Design the back shell of a desk robot's torso, which also holds its loudspeaker. Measure heights from the base's top and y backward from the shoulder line. A chest shell joins it at y = 0, with an outline 68 mm wide, from 1 to 69 mm high, with 16 mm corners; its lip is 63.8 mm wide and enters by 2.5 mm, with gaps across the middle 47 mm of roof and floor, and at the sides from z = 22 to 32 mm and from 44.9 to 61.1 mm. An inner frame has screw faces at x = ±30.5, y = 4.5, z = 27 mm, and a 43 mm round foot. Servo collars of 11.6 mm face the sides at z = 53 mm. Behind the neck a separate flush plate, 31 mm wide, reaches y = 14 mm; its flange, 34 mm wide, has its top at z = 66.9 mm and must be held down. The loudspeaker is 28 mm across and 5 mm deep with a 2 mm rim. A servo's case reaches y = 16.7 mm up to z = 25 mm. Handling loads only, indoors; 25 needed yearly.

The loudspeaker sets the depth. Its rim seats at y = 24.7 mm, so its back ends at 19.7 mm, 3 mm clear of the servo's case. The shell's back is at 28.5 mm.

The shell is PLA with a 1.8 mm wall, printed on its back in 0.15 mm layers with the rounded edges on supports. The grille then lies flat on the bed and its small holes come out round. There are 34 holes, from 2.4 mm at the centre down to 1 mm, about 55 mm² in all, and every one lies within the 24 mm inside the speaker's rim. A shallow ring with 0.3 mm a side centres the speaker for gluing.

The roof has an opening 31.6 mm wide for the flush plate. Its underside, at 67.2 mm, traps the plate's flange with 0.3 mm of play, so the plate needs no screw. Thickened pads at the sides take two sunk screws.

The part in CadQuery (millimetres):

```python
"""Torso rear."""

import cadquery as cq

SIDES = (1, -1)  # the robot's left is +x, its chest looks to -y
X, Y, Z = cq.Vector(1, 0, 0), cq.Vector(0, 1, 0), cq.Vector(0, 0, 1)
WALL = 1.8  # four beads
RIB = 1.2  # lips and cradles
RUN_PLAY = 0.5  # a side, where printed faces pass each other
PLAY = 0.3  # a side, between printed faces at rest
LEAD_IN = 0.4
WIDE_D = 2.6
SINK_D = 4.4
SINK = 1.9
BOSS_D = 6
EAR_T = 2.5
COLLAR_D = 11.6
HORN_T = 1.5
HORN_TOP = 15
BASE_TOP = 24
TABLE_D = 43
RING_T = 2
RING_FLOAT = 0.4
RING_ROOF = 1.6
RING_Z = BASE_TOP - RING_ROOF - RING_FLOAT - RING_T
KEEPER_RELIEF = 0.4
TORSO_W, TORSO_D, TORSO_H, TORSO_GAP = 68, 57, 68, 1
TORSO_R, TORSO_EDGE = 16, 12.5  # the four long corners; the edges of chest and back
TORSO_MID, TORSO_TOP = TORSO_GAP + TORSO_H / 2, TORSO_GAP + TORSO_H
SHOULDER_Z = 53
GRILLE_Z = 23
GRILLE_COLUMNS = (0, 4, 7.5, 10.5)  # to each side of the middle
GRILLE_ROWS = {9.2: (1, 1), 6.6: (1.4, 1.2, 1), 3.7: (2, 1.7, 1.4, 1), 0: (2.4, 2, 1.7, 1.2),
               -3.7: (2, 1.7, 1.4, 1), -6.6: (1.4, 1.2, 1)}  # height: hole of each column
HATCH_W, HATCH_D = 31, 14
SHELL_SCREW_Y, SHELL_SCREW_Z, SHELL_PAD = 4.5, 27, 3.5  # behind the arms
SPEAKER_D = 28
SPEAKER_RIM = 2
SPEAKER_Y = 24.7
WAIST_SERVO_Z = RING_Z - KEEPER_RELIEF - BASE_TOP - HORN_T + HORN_TOP
TABLE_TOP = WAIST_SERVO_Z - EAR_T


def about(middle, size):
    return middle - size / 2, middle + size / 2


def slab(xs, ys, zs):
    """A block between two values on each axis."""
    spans = (xs, ys, zs)
    return (
        cq.Workplane("XY")
        .box(*(abs(b - a) for a, b in spans))
        .translate(tuple(sum(span) / 2 for span in spans))
    )


def rod(at, way, d, length):
    return cq.Workplane(cq.Plane(at, normal=way)).circle(d / 2).extrude(length)


def counterbore(body, seat, way, depth, d):
    """Room for a screw's head behind its seat, and for its shank beyond."""
    return body.cut(rod(seat, way, d, depth)).cut(rod(seat, way * -1, SINK_D, 3 * SINK))


def torso_skin(inset=0):
    return (
        cq.Workplane("XY", origin=(0, 0, TORSO_MID))
        .box(TORSO_W - 2 * inset, TORSO_D - 2 * inset, TORSO_H - 2 * inset)
        .edges("|Y").fillet(TORSO_R - inset)
        .faces("|Y").edges().fillet(TORSO_EDGE - inset)
    )


def torso_half(way):
    """The shell toward way * y, with its two screw pads."""
    half = (
        torso_skin()
        .cut(torso_skin(WALL))
        .intersect(slab(about(0, TORSO_W), (0, way * TORSO_D), about(TORSO_MID, TORSO_H)))
    )
    pad, edge = TORSO_W / 2 - SHELL_PAD, SHELL_SCREW_Y + BOSS_D / 2 + 1
    outline = ((pad + LEAD_IN, 0), (TORSO_W / 2 - RIB, 0), (TORSO_W / 2 - RIB, edge + 3),
               (pad, edge), (pad, LEAD_IN))
    for side in SIDES:
        half = half.union(
            cq.Workplane("XY", origin=(0, 0, SHELL_SCREW_Z))
            .polyline([(side * x, way * y) for x, y in outline])
            .close()
            .extrude(BOSS_D / 2 + 1, both=True)
        )
        seat = (side * (TORSO_W / 2 - SINK), way * SHELL_SCREW_Y, SHELL_SCREW_Z)
        half = counterbore(half, seat, X * -side, SHELL_PAD, WIDE_D)
    # openings for the servos' collars and the frame's foot
    return (
        half
        .cut(rod((-TORSO_W / 2, 0, SHOULDER_Z), X, COLLAR_D + 2 * RUN_PLAY, TORSO_W))
        .cut(rod((0, 0, 0), Z, TABLE_D + 2 * PLAY, TABLE_TOP))
    )


half, skin, face = torso_half(1), torso_skin(RIB), TORSO_D / 2

# for the speaker's rim
seat = rod(
    (0, SPEAKER_Y - RIB, GRILLE_Z), Y, SPEAKER_D + 2 * (PLAY + RIB), face - SPEAKER_Y
).intersect(skin)

# the rim's pocket, with a lead-in at its mouth
mouth, rim_r, lead = (0, SPEAKER_Y - RIB, GRILLE_Z), SPEAKER_D / 2 + PLAY, 0.3
rear = (
    half
    .union(seat)
    .cut(rod(mouth, Y, 2 * rim_r, RIB))
    .cut(cq.Workplane(obj=cq.Solid.makeCone(rim_r + lead, rim_r, lead, cq.Vector(*mouth), Y)))
    .cut(rod((0, SPEAKER_Y, GRILLE_Z), Y, SPEAKER_D - 2 * SPEAKER_RIM, 1.5))
)

grille = cq.Workplane("XZ", origin=(0, face, 0))
for z, holes in GRILLE_ROWS.items():
    for x, d in zip(GRILLE_COLUMNS, holes):
        grille = grille.pushPoints(list({(side * x, GRILLE_Z + z) for side in SIDES})).circle(d / 2)
rear = rear.cut(grille.extrude(face - SPEAKER_Y))

rear = rear.cut(slab(about(0, HATCH_W + 2 * PLAY), (0, HATCH_D + PLAY), about(TORSO_TOP, 4 * WALL)))

result = rear
```
